A three-pole breaker, 60 mm wide, 72 mm tall and 0.3 kg, must stand behind a window in the rear panel of a rack-mounted RF generator, where its lever is worked with up to 30 N; 300 supports are needed a year. In mm from the tray under the middle of the breaker's inner face, that face has M4 threads 8 deep at 20 to each side, 38 and 90 up; the tray has M4 nuts 27 to each side, 15 and 31 further in; the lever's tip is 69 towards the rear. The breaker's front, 60 from its inner face, has 0.5 mm of play in the window, a power supply begins 44 further in, and an RF coupler stands 37 to the left.

The lever's force must not push the breaker against the edge of its window, so stiffness sets the sheet. I use an angle of 3 mm DC01 steel, laser cut, folded and zinc plated.

Lifting the lever with 30 N bends the upright by 30 × 69 = 2,070 N·mm. Over the 53 mm between the breaker's lower screws and the first foot screws, 70 mm wide, the front moves by 2,070 × 53/(210,000 × 158) × 60 = 0.2 mm. The play is 0.5 mm; the tray's own give is to be tested. At the first foot screws the stress is 30 × 84/91.5 = 28 MPa.

The foot points into the case, away from the breaker, so its four screws can be driven from above. At 38 mm it ends 6 mm short of the power supply. The upright is 100 mm high, level with the breaker's top, and 70 mm wide, which leaves 2 mm to the coupler. All eight holes are 4.5 mm for M4.

The model, in FreeCAD:

```python
"""Breaker bracket."""

import math

import FreeCAD as App
import Part
from FreeCAD import Vector

PANEL_H = 149
MID = PANEL_H / 2
LOW = 3
SHEET = 1.5
CLEAR = {2.5: 2.9, 3: 3.4, 4: 4.5, 5: 5.5}
FOOT_L = 6  # standoffs carry the tray's rear edge on the rear panel's lip
TRAY_Z = LOW + SHEET + FOOT_L
BRACKET_W = 70
BRACKET_H = 100
BRACKET_FOOT = 38
BRACKET_T = 3
BRACKET_SCREWS = [(x, y) for x in (-27, 27) for y in (15, 31)]
BREAKER_SCREWS = [(x, z) for x in (-20, 20) for z in (-26, 26)]
Y = Vector(0, 1, 0)


def bend(r, start, end):
    """A quarter circle of the bend, between two points of the section."""
    m = 2 * t - r * math.sqrt(0.5)
    return Part.Arc(start, Vector(start.x, m, m), end).toShape()


t = BRACKET_T
x0 = -BRACKET_W / 2

# section, from the outer end of the bend up the back and round to the foot
a = Vector(x0, 0, 2 * t)
b = Vector(x0, 0, BRACKET_H)
c = Vector(x0, t, BRACKET_H)
d = Vector(x0, t, 2 * t)
e = Vector(x0, 2 * t, t)
f = Vector(x0, BRACKET_FOOT, t)
g = Vector(x0, BRACKET_FOOT, 0)
h = Vector(x0, 2 * t, 0)
section = Part.Wire([
    Part.makeLine(a, b),
    Part.makeLine(b, c),
    Part.makeLine(c, d),
    bend(t, d, e),
    Part.makeLine(e, f),
    Part.makeLine(f, g),
    Part.makeLine(g, h),
    bend(2 * t, h, a),
])
bracket = Part.Face(section).extrude(Vector(BRACKET_W, 0, 0))

holes = [Part.makeCylinder(CLEAR[4] / 2, t, Vector(x, y, 0)) for x, y in BRACKET_SCREWS]
holes += [Part.makeCylinder(CLEAR[4] / 2, t, Vector(x, 0, MID - TRAY_Z + z), Y) for x, z in BREAKER_SCREWS]

result = bracket.cut(holes)
Part.show(result)
```
